36,000 a year, six to each robot arm: a guide for the steel pin that locks a joint's motor when power fails.

It is fixed in a Ø10 hole through an aluminium plate 7.5 mm thick. The plate's top face is z = 0. The pin is Ø7.94, hard and ground, with 0.3 mm chamfers at both ends. At rest it reaches from z −6 to 2.7, and it rises 2.5 mm. Inside its hollow foot stands a Ø4.5 spring, whose lower end must rest at z −6.5 on your part.

A toothed wheel turns above, with its underside at z 3.2 and its top at 5.2. When it strikes the raised pin it pushes sideways with up to 225 N. The spring gives only 0.7 to 1.6 N, so the pin must never stick, and it runs without service.

A weak spring and a hard side blow ask for a bearing metal with the longest possible guide. I turn a cup from phosphor bronze bar and press it into the plate, with 0.03 mm of grip on the diameter.

The Ø8 bore goes down to z −6.5, where a 1 mm floor carries the spring. A Ø2 hole in the floor lets air in and out, so the pin doesn't pump.

Above the plate the guide goes on as a Ø12 flange, which also stops it when pressed in. It ends at z 2.7, 0.5 mm under the wheel. Less the 0.3 mm chamfers on the pin's foot and the guide's mouth, the raised pin is then still held over 5.6 mm, and the blow lands close to the guide's mouth. Taking 225 N at mid-wheel, the highest edge pressure is about 5 + 25 = 30 MPa, which the bronze stands.

The part in FreeCAD (millimetres):

```python
"""Brake pin guide."""

import math
import FreeCAD as App
import Part
from FreeCAD import Vector

LEAD = 0.4  # lead-in chamfer
PLATE = 7.5
STAR_Z = 3.2
STAR = 2
PIN_D = 8
PIN_STROKE = 2.5
PIN_TOP = STAR_Z + STAR - PIN_STROKE
GUIDE_D, GUIDE_FLANGE, GUIDE_FLOOR, GUIDE_PRESS = 10, 12, -6.5, 0.015


def corners(points):
    """A closed (r, z) outline; a third number chamfers that corner."""
    out = []
    for before, (r, z, *size), after in zip([points[-1], *points], points, [*points[1:], points[0]]):
        if not size:
            out.append((r, z))
            continue
        for other in (before, after):
            share = size[0] / math.dist((r, z), other[:2])
            out.append((r + (other[0] - r) * share, z + (other[1] - z) * share))
    return out


def section(points):
    """The face of an (r, z) outline, to be revolved."""
    outline = [Vector(r, 0, z) for r, z in corners(points)]
    return Part.Face(Part.makePolygon(outline + outline[:1]))


def guide_profile():
    """A vented cup that carries the pin right up to the toothed wheel (STAR), and seats its spring."""
    r, bore = GUIDE_D / 2 + GUIDE_PRESS, PIN_D / 2
    return [(1, -PLATE), (r, -PLATE, LEAD), (r, 0), (GUIDE_FLANGE / 2, 0), (GUIDE_FLANGE / 2, PIN_TOP, 0.3),
            (bore, PIN_TOP, 0.3), (bore, GUIDE_FLOOR), (1, GUIDE_FLOOR)]


points = guide_profile()

result = section(points).revolve(Vector(0, 0, 0), Vector(0, 0, 1), 360)
Part.show(result)
```
